- Running surface of a pallet shuttle's lane wheel, on a flat steel strip in a dry, dusty hall.
- Axle 57.5 mm above the strip.
- Steel rim beneath: Ø86, 40 wide, with a rib Ø100 that stops 4 mm short of each face. The rib has 20 round-bottomed flutes, 2 deep and 22 long, open at its outer side.
- Load 2.3 kN per wheel, 4.6 kN if only half the wheels touch. Speed up to 1.6 m/s.
- Driving and braking torque 15 N m, up to 60 if other wheels slip.
- It crosses gaps of 100 mm, so it meets rail edges.
- Must not creep round or off its rim. Rim and surface are renewed together.
- 2,400 a year.

At 2,400 a year a mould is worth having, so the tread is thermoplastic polyurethane of 93 Shore A, injected straight over the primed and preheated rim. That grade is hard enough for the load: 4.6 kN on a projected 115 x 40 is 1.0 MPa, and half that in normal running.

The material wraps the rib, which holds it sideways even if the bond fails. It also fills the flutes. At 60 N m their flanks see about 1,220 N over 880 mm², or 1.4 MPa, so turning does not depend on the bond alone.

Over the rib the tread is 7.5 thick. It is Ø115 in the middle and falls 0.2 on the radius toward each face. That slight crown keeps the load off the edges and gives the mould its draft. R3 corners keep the edges from being cut at the rail gaps.

The model, in build123d:

```python
"""Lane tread. Thermoplastic polyurethane, 93 Shore A, moulded over its primed rim; it bonds to it and fills its flutes.

The axle runs along z; the inner face is at z = 0 and the outer one at z = 40.
"""

import math
from build123d import *

LANE_D, LANE_W, HUB_D = 115, 40, 86
HUB_CORE, TREAD_LIP = 100, 4  # the tread wraps round a rib of the rim
FLUTES = 20
FLUTE_D = 12
FLUTE_DEEP = 2
LANE_FLUTE_L = 22
CROWN = 0.01  # draft of the treads, a mm of width
MAIN_W = 60
X, Y, Z = Vector(1, 0, 0), Vector(0, 1, 0), Vector(0, 0, 1)
UNDER = (Align.CENTER, Align.CENTER, Align.MAX)


def at(x, y, z, axis=Z, x_dir=None):
    """A place whose z points along axis."""
    return Location(Plane((x, y, z), x_dir=x_dir or (Y if abs(axis.X) > 0.5 else X), z_dir=axis))


def ring(pcd, count, start=0, x=0, y=0):
    angles = [math.radians(start + 360 * k / count) for k in range(count)]
    return [(x + pcd / 2 * math.cos(a), y + pcd / 2 * math.sin(a)) for a in angles]


def level(points, z, axis=Z):
    return [at(x, y, z, axis) for x, y in points]


def outline(*corners):
    """A flat outline from its corners: x, y and, if it has one, a radius."""
    with BuildSketch() as shape:
        with BuildLine():
            Polyline(*[corner[:2] for corner in corners], close=True)
        make_face()
        for x, y, radius in [corner for corner in corners if len(corner) == 3]:
            fillet(shape.vertices().sort_by_distance((x, y, 0))[0], radius)
    return shape.sketch


def rib(z, width, rim, core):
    """The corners of the rib under a tread that begins at z."""
    near, far = z + TREAD_LIP, z + width - TREAD_LIP
    return (rim / 2, near), (core / 2, near), (core / 2, far), (rim / 2, far)


def flutes(core, top, length):
    """The flutes in a rib, from its outer face at the height top."""
    with BuildPart() as cutters:
        with Locations(*level(ring(core + FLUTE_D - 2 * FLUTE_DEEP, FLUTES, 180 / FLUTES), top)):
            Cylinder(FLUTE_D / 2, length, align=UNDER)
        Cylinder(core / 2 + 1, 4 * MAIN_W, mode=Mode.INTERSECT)
    return cutters.part


shoulder = LANE_D / 2 - CROWN * LANE_W / 2
with BuildPart() as tread:
    with BuildSketch(Plane.XZ):
        add(outline((HUB_D / 2, 0), (shoulder, 0, 3), (LANE_D / 2, LANE_W / 2), (shoulder, LANE_W, 3), (HUB_D / 2, LANE_W),
                    *reversed(rib(0, LANE_W, HUB_D, HUB_CORE))))
    revolve()
    add(flutes(HUB_CORE, LANE_W - TREAD_LIP, LANE_FLUTE_L))

result = tread.part
```
